We need the piece that carries a servo's motion to the next link of a robot's limb. All distances are from the output axis and the middle of the slot in which that shaft is exposed.

- Shaft: 5 mm, with flats 3.6 apart. The slot is 8.8 wide and opens toward the nose; its back wall is 7.4 behind the axis.
- A 2 mm cross pin through the shaft's centre locks the piece, square to the flats.
- The servo's rounded nose reaches 10.8 from the axis as the piece swings past it.
- The next link's face lies 16.2 from the axis. It has a square socket, 6.2 wide and 3.5 deep, corners 0.8, with a screw head 3.8 wide and 1.7 high on its floor.
- Two snap connectors hold the link, 7 to each side along the shaft. They have a 1.2 flange, 6.8 wide, between the faces and need 4 mm holes with a 2.5 land, and behind it 1 mm of room for barbs 4.6 across.
- Torque: 0.29 N m at stall about the shaft, and as much about the socket's axis; 0.75 N m about either when the limb is forced against its gears; no slack allowed.
- 30,000 a year.

Slack is the enemy here, so both torque connections are tight. The fork's jaws stand 3.58 mm apart on flats of 3.6, and open toward the tip to slide on. The spigot is 6.28 mm square for a socket of 6.2. A 4.2 mm core makes its sides springy enough to go in, and leaves room for the screw head.

When the link twists about the spigot, 0.29 N m puts about 69 N on the loaded half of each flat, 2.1 × 3.3 mm. That is 10 MPa on average, which suits injection-moulded PA6-GF30. A forced limb's 0.75 N m makes it 26 MPa, which the material still bears. Torque about the shaft tips the link instead; flats, flanges and connectors share that load, which is to be tested at both torques. The fork needs the same test: 0.75 N m puts about 430 N on half a flat, 2.6 mm from the jaw's root. The root is 8.4 mm wide and 2.8 mm thick, and bends with about 100 MPa, while moist PA6-GF30 breaks at about 110.

The fork is 8.6 mm thick for the 8.8 mm slot. Outside the nose it widens into a bar 21 mm long that holds the two connector holes. The bar starts 11.1 mm from the axis, 0.3 mm clear of the nose, and ends at 15.0 mm, where the connectors' flanges fill the rest. The spigot enters the socket by 3.3 mm and stops short of its floor.

The part in CadQuery (millimetres):

```python
"""Middle rotor. A fork that grips the shaft's flats in the slot, and a bar with a square spigot between two snap connectors, here called rivets.

The output axis is z, and the middle of the slot lies at z = 13.5; the next link lies toward -x."""

import math
import cadquery as cq

DRAFT = 0.6
LEAD_IN, SMALL_LEAD_IN = 0.3, 0.15
TIGHT = 0.02  # the fork's jaws stand so much closer than the shaft's flats, so that the joint has no slack
PITCH = 7
KIT_HOLE = 4
KIT_BORE = 5  # room for a rivet's barbs
LAND = 2.5  # the narrow part of a hole
FLANGE = 1.2
DEPTH = 28
SLOT_MID = 13.5
SHAFT_D = 5
SHAFT_FLATS = 3.6
LOCK_D = 2
BAR_BACK, BAR_T, FORK_HALF, FORK_TIP, ROTOR_W = 11.1, 3.9, 4.7, 3.5, 8.6
REACH = BAR_BACK + BAR_T + FLANGE  # from a servo's axis to the piece that its middle rotor carries
SPIGOT, SPIGOT_R, SPIGOT_CORE, SPIGOT_L = 6.2, 0.8, 4.2, 3.3  # a square that carries the joint's torque: 10 MPa on its flats at stall, 26 when a limb is forced
SPIGOT_TIGHT = 0.08  # its hollow flats spring in, and leave the joint no slack


def rounded(width, height, r):
    return cq.Sketch().rect(width, height).vertices().fillet(r)


BAR_HOLES = [(0, SLOT_MID + side * PITCH) for side in (-1, 1)]

face, jaw = -BAR_BACK - BAR_T, (SHAFT_FLATS - TIGHT) / 2
tip = -REACH - SPIGOT_L

bar = (
    cq.Workplane("ZY", origin=(-BAR_BACK, 0, SLOT_MID))
    .slot2D(3 * PITCH, PITCH)
    .extrude(BAR_T, taper=DRAFT)
)
bar_middle = (
    cq.Workplane("ZY", origin=(-BAR_BACK, 0, SLOT_MID))
    .placeSketch(rounded(ROTOR_W, 2 * FORK_HALF, 1))
    .extrude(BAR_T, taper=DRAFT)
)
fork = (
    cq.Workplane("YZ", origin=(-BAR_BACK, 0, SLOT_MID))
    .placeSketch(rounded(2 * FORK_HALF, ROTOR_W, 1))
    .extrude(BAR_BACK + FORK_TIP, taper=DRAFT)
    .faces(">X")
    .chamfer(0.6)
)

flat_end = math.sqrt((SHAFT_D / 2) ** 2 - jaw**2)
shaft_slot = (
    cq.Workplane("XY")
    .moveTo(-flat_end, -jaw)
    .lineTo(2, -jaw)
    .lineTo(FORK_TIP + 0.5, -jaw - 0.5)
    .lineTo(FORK_TIP + 0.5, jaw + 0.5)
    .lineTo(2, jaw)
    .lineTo(-flat_end, jaw)
    .threePointArc((-SHAFT_D / 2, 0), (-flat_end, -jaw))
    .close()
    .extrude(DEPTH)
)

spigot = (
    cq.Workplane("ZY", origin=(face, 0, SLOT_MID))
    .placeSketch(rounded(SPIGOT + SPIGOT_TIGHT, SPIGOT + SPIGOT_TIGHT, SPIGOT_R + 0.2))  # its corners stay clear of the socket's
    .extrude(face - tip)
    .faces("<X")
    .chamfer(SMALL_LEAD_IN)
)

rotor = bar.union(bar_middle).union(fork).cut(shaft_slot).union(spigot)

# The kit's hole: a lead-in, the land, and behind it room for the barbs.
rotor = (
    rotor.copyWorkplane(cq.Workplane("YZ", origin=(-BAR_BACK, 0, 0)))
    .pushPoints(BAR_HOLES)
    .cboreHole(KIT_HOLE, KIT_BORE, BAR_T - LAND, depth=BAR_T)
)
rotor = (
    rotor.edges("%CIRCLE")
    .filter(lambda e: abs(e.Center().x - face) < 1e-3 and abs(e.radius() - KIT_HOLE / 2) < 1e-3)
    .chamfer(LEAD_IN)
)

# cored out, and room for the screw head on the socket's floor
core = (
    cq.Workplane("YZ", origin=(tip, 0, SLOT_MID))
    .circle(SPIGOT_CORE / 2)
    .extrude(-4.7 - tip, taper=DRAFT)
)
lock = (
    cq.Workplane("XZ", origin=(0, 0, SLOT_MID))
    .circle(LOCK_D / 2)
    .extrude(FORK_HALF, both=True)
)

result = rotor.cut(core).cut(lock)
```
